- Joins one arm of a heavy drone to its box frame. 400 a year, used outdoors.
- Datum: centre of the block's outer face; x outward along the arm, z up. The frame's axis is at x = -300.
- Arm root: flange on x = 0 with four M8 bolts at y ±31, z ±29; spigot 70 diameter, 45 long, pressing a rubber disc to 2.4 thick at its end.
- Two upright side plates at 45° to x, inner faces 172 from the frame's axis. Each has M8 screws 96 from its middle, at z ±22. Each is 210 long, and ledges behind its upper and lower edges reach 77.5 from its middle.
- Decks, 4 thick, lie on z = ±38. Holes: 6.6 at x -50 and -88, y ±36; 12.2 at x -108, y ±37. A leg hangs from the lower 6.6 holes.
- A cable harness passes along x through a 44 opening and spreads out behind it.
- Load: 1,470 N upward at x = 900.

The load's moment sets the design. At the 12.2 holes it is 1,470 N × 1.008 m = 1,482 N m, which decks 80 mm apart take as 18.5 kN each. Screws in clearance holes would slip, so two 12 mm dowels per deck carry it, pressed 18 deep into the block. They bear on the 4 mm deck with 193 MPa. Their 12.2 holes leave 0.2 of play, so with both decks on, the block's top is pushed inward and its bottom outward, as thrust does it, before the screws are tightened.

I mill the block from 6061-T6, 76 high to fill the space between the decks. The front is solid for 53 mm, bored 70.05 for the spigot to a depth of 47.4, which leaves room for the rubber disc. A 44 bore carries on through the floor for the harness.

Behind that, a 56 mm slot lets the cables spread. The 16 mm walls beside it are wide enough for the M6 deck threads. Two wings, 20 thick, lie flat behind the side plates and are tapped M8 right through. Inner corners of the slot have a 10 mm radius for the cutter.

The model, in build123d:

```python
"""Corner block. Takes an arm's root socket, two beams, both decks and a leg; the harness runs through its slot. Its faces are bedded in flange sealant.

Two dowels in each deck take the 18.5 kN of shear that full thrust makes there. They stand 18 from the deck's edge and bear on its whole thickness, with 193 MPa."""

import math
from build123d import *

PITCH = {3: 0.5, 4: 0.7, 5: 0.8, 6: 1.0, 8: 1.25, 10: 1.5}  # ISO metric coarse
LEAD = 0.5  # lead-in chamfer
FRAME_HALF = 180
FRAME_H = 76
BEAM_T = 8
BEAM_SCREW_X = 96
BEAM_SCREW_Z = 22
ROOT_R, BLOCK_W, BLOCK_SLOT, BLOCK_WEB = 300, 88, 56, 53
WING_END, WING_T = 78, 20  # where a corner block lies behind a beam
DECK_SCREW_R = (212, 250)
DECK_SCREW_Y = 36
DECK_DOWEL_R = 192
DECK_DOWEL_Y = 37
DECK_DOWEL_D = 12
DECK_DOWEL_DEPTH = 18
BEAM_IN = FRAME_HALF - BEAM_T
SOCKET_D = 70
SOCKET_SPIGOT = 45
SOCKET_BOLT_Y = 31
SOCKET_BOLT_Z = 29
CABLE_WAY = 44  # bore for the harness
SEAL_GAP = 2.4
TOP = (Align.CENTER, Align.CENTER, Align.MAX)
UP = (0, 0, 1)
BOTH = (1, -1)


def seat(at, normal=UP):
    """A place on a face, with z pointing out of it."""
    return Plane(at, z_dir=normal).location


def bore(places, d, depth):
    with Locations(*places):
        Cylinder(d / 2, depth, align=TOP, mode=Mode.SUBTRACT)


def tapped(places, d, depth):
    """Blind threads, drilled three pitches deeper."""
    bore(places, d, depth)
    bore(places, round(d - PITCH[d], 1), depth + 3 * PITCH[d])


def outline(points, plane=Plane.XY):
    """A sketch through corners (u, v) or (u, v, radius)."""
    with BuildSketch() as sketch:
        with BuildLine():
            Polyline(*[p[:2] for p in points], close=True)
        make_face()
        for u, v, radius in (p for p in points if len(p) == 3):
            fillet(sketch.vertices().sort_by_distance((u, v, 0))[0], radius)
    face = sketch.sketch.face()
    return plane * (face if face.normal_at().Z > 0 else -face)


def both_sides(points, axis=1):
    """Half an outline, and its mirror image; axis: the coordinate that changes sign."""
    return points + [tuple(-v if k == axis else v for k, v in enumerate(p)) for p in reversed(points) if p[axis]]


def flat_edges(piece, axis, value):
    """The edges that lie in one plane across an axis."""
    k = (Axis.X, Axis.Y, Axis.Z).index(axis)
    return piece.edges().filter_by(lambda e: all(abs(tuple(e @ t)[k] - value) < 1e-4 for t in (0, 0.3, 0.6, 1)))


def diagonal(x, y):
    """A point of the frame's plan as an arm sees it: outward, sideways."""
    return (x + y) / math.sqrt(2), (y - x) / math.sqrt(2)


WING_ROOT = BEAM_IN - BLOCK_W / math.sqrt(2)
DECK_SEATS = [(r, s * DECK_SCREW_Y) for r in DECK_SCREW_R for s in BOTH]
DOWEL_SEATS = [(DECK_DOWEL_R, s * DECK_DOWEL_Y) for s in BOTH]
BLOCK_DOWELS = [seat((r - ROOT_R, y, s * FRAME_H / 2), (0, 0, s)) for r, y in DOWEL_SEATS for s in BOTH]
SOCKET_BOLTS = [(a * SOCKET_BOLT_Y, b * SOCKET_BOLT_Z) for a in BOTH for b in BOTH]
WING_SEAT = diagonal(BEAM_IN, BEAM_SCREW_X)
WING_THREADS = [seat((WING_SEAT[0] - ROOT_R, s * WING_SEAT[1], z * BEAM_SCREW_Z), (1, -s, 0)) for s in BOTH for z in BOTH]

wing_in = BEAM_IN - WING_T
plan = [(ROOT_R, -BLOCK_W / 2), (*diagonal(BEAM_IN, WING_ROOT), 10), (*diagonal(BEAM_IN, WING_END), 3), (*diagonal(wing_in, WING_END), 3),
        (*diagonal(wing_in, wing_in - BLOCK_SLOT / math.sqrt(2)), 10), (ROOT_R - BLOCK_WEB, -BLOCK_SLOT / 2, 10)]
with BuildPart() as piece:
    extrude(outline(both_sides([(r - ROOT_R, *rest) for r, *rest in plan])), FRAME_H / 2, both=True)
    front = seat((0, 0, 0), (1, 0, 0))
    bore([front], SOCKET_D + 0.05, SOCKET_SPIGOT + SEAL_GAP)
    chamfer(flat_edges(piece, Axis.X, 0).filter_by(GeomType.CIRCLE), LEAD)
    bore([front], CABLE_WAY, BLOCK_WEB + 10)
    tapped([seat((0, y, z), (1, 0, 0)) for y, z in SOCKET_BOLTS], 8, 18)
    tapped([seat((r - ROOT_R, y, s * FRAME_H / 2), (0, 0, s)) for r, y in DECK_SEATS for s in BOTH], 6, 14)
    bore(BLOCK_DOWELS, DECK_DOWEL_D - 0.02, DECK_DOWEL_DEPTH)
    bore(BLOCK_DOWELS, DECK_DOWEL_D - 0.3, DECK_DOWEL_DEPTH + 2)
    bore(WING_THREADS, 8, WING_T + 1)

result = piece.part
```
